This plate is the chassis of a small classroom robot. Measured from its centre, front toward minus x, it meets M3 posts for the storey above at (-39.5, ±42) and (18.5, ±56), M3 board posts at (-52.5, ±18), (-23.5, ±18), (8, -21), (22, 29.8) and (52.1, -19.8), M3 posts hanging below at (-46.5, ±19.2) for a sensor and (44.5, ±19) for a caster, and M2 motor-saddle screws at (-20.25, ±31.75) and (-0.75, ±31.75). Wheels 43 mm in diameter and 18 wide rise past it, centred at (-10.5, ±47.5) with their axle 5 mm below it, and nine thin leads come up between the motors. A hand on top sends 15 N down the front tall posts and 35 N down the rear ones; nothing may reach further than 85 mm from the midpoint between the wheels, and 5,000 are needed a year.

All the interfaces are holes in one plane, so this is a flat sheet: 2.5 mm acrylic, laser-cut, with no tool to pay for. A 127 mm disc takes in every post and reaches 74 mm from the turning point, with no corners to catch.

The wheels need cut-outs 48.5 mm long that start at y = ±37.5. That leaves 1 mm beside each tyre and 3.15 mm of sheet between the cut-outs and the tall posts' holes. Their inner corners have a 2 mm radius, so that cracks don't start there.

A 12 x 30 mm slot between the motors passes the leads. It leaves 45 mm of width at x = -9, where the hand's load bends the plate with about 390 N mm. On 47 mm³ that is 8 MPa, low for acrylic. A second slot, 10 x 32 mm, lies further forward. M3 holes are 3.2 mm and M2 holes 2.2 mm.

The part in OpenSCAD (millimetres):

```openscad
// Lower deck.

$fn = 96;

SIDES = [-1, 1]; // left, right
AXLE_X = -10.5;
GEARBOX_L = 9;
MOTOR_Y = 45.5; // the gearbox's face
SADDLE_L = 11.5;
SADDLE_HOLES = 19.5;
SADDLE_EAR_Y = 1;
SADDLE_Y = MOTOR_Y - GEARBOX_L - SADDLE_L / 2;
DECK_D = 127;
SHEET = 2.5;
POSTS = [for (p = [[-39.5, 42], [18.5, 56]], side = SIDES) [p.x, side * p.y]];
// the wheel cut-outs
ARCH_L = 48.5;
ARCH_Y = 37.5;
ARCH_R = 2;
M3_HOLE = 3.2;
M2_HOLE = 2.2;
SLOT_R = 1.5;
LOWER_SLOTS = [[-3, 12, 30], [-34, 10, 32]]; // cable ways: x, length, width
CASTER_X = 44.5;
CASTER_HOLES = 38;
CASTER_POSTS = [for (side = SIDES) [CASTER_X, side * CASTER_HOLES / 2]];
DRIVER_X = -35;
DRIVER_HOLES = [for (x = [-17.5, 11.5], side = SIDES) [x, side * 18]];
EXPANSION_X = 29.5;
EXPANSION_HOLES = [[22.6, -19.8], [-21.5, -21], [-7.5, 29.8]];
LINE_X = -35.2;
LINE_HOLES = [for (side = SIDES) [-11.3, side * 19.2]];

function shifted(places, x) = [for (p = places) [x + p.x, p.y]];

BOARD_POSTS = concat(shifted(DRIVER_HOLES, DRIVER_X), shifted(EXPANSION_HOLES, EXPANSION_X));
HANGING_POSTS = concat(shifted(LINE_HOLES, LINE_X), CASTER_POSTS);
SADDLE_SCREWS = [
    for (side = SIDES, way = SIDES)
        [AXLE_X + way * SADDLE_HOLES / 2, side * (SADDLE_Y + SADDLE_EAR_Y)]
];

module holes(places, d) {
    for (p = places)
        translate(p)
            circle(d = d);
}

module rounded_rectangle(length, width, r) {
    offset(r = r)
        square([length - 2 * r, width - 2 * r], center = true);
}

module arched_disc() {
    // inner corners, then outer corners
    offset(r = -ARCH_R) offset(delta = ARCH_R)
        offset(r = ARCH_R) offset(delta = -ARCH_R)
            difference() {
                circle(d = DECK_D, $fn = 360);
                for (side = SIDES)
                    translate([AXLE_X, side * DECK_D / 2])
                        square([ARCH_L, DECK_D - 2 * ARCH_Y], center = true);
            }
}

module lower_deck_outline() {
    difference() {
        arched_disc();
        holes(concat(POSTS, BOARD_POSTS, HANGING_POSTS), M3_HOLE);
        holes(SADDLE_SCREWS, M2_HOLE);
        for (slot = LOWER_SLOTS)
            translate([slot[0], 0])
                rounded_rectangle(slot[1], slot[2], SLOT_R);
    }
}

linear_extrude(height = SHEET)
    lower_deck_outline();
```
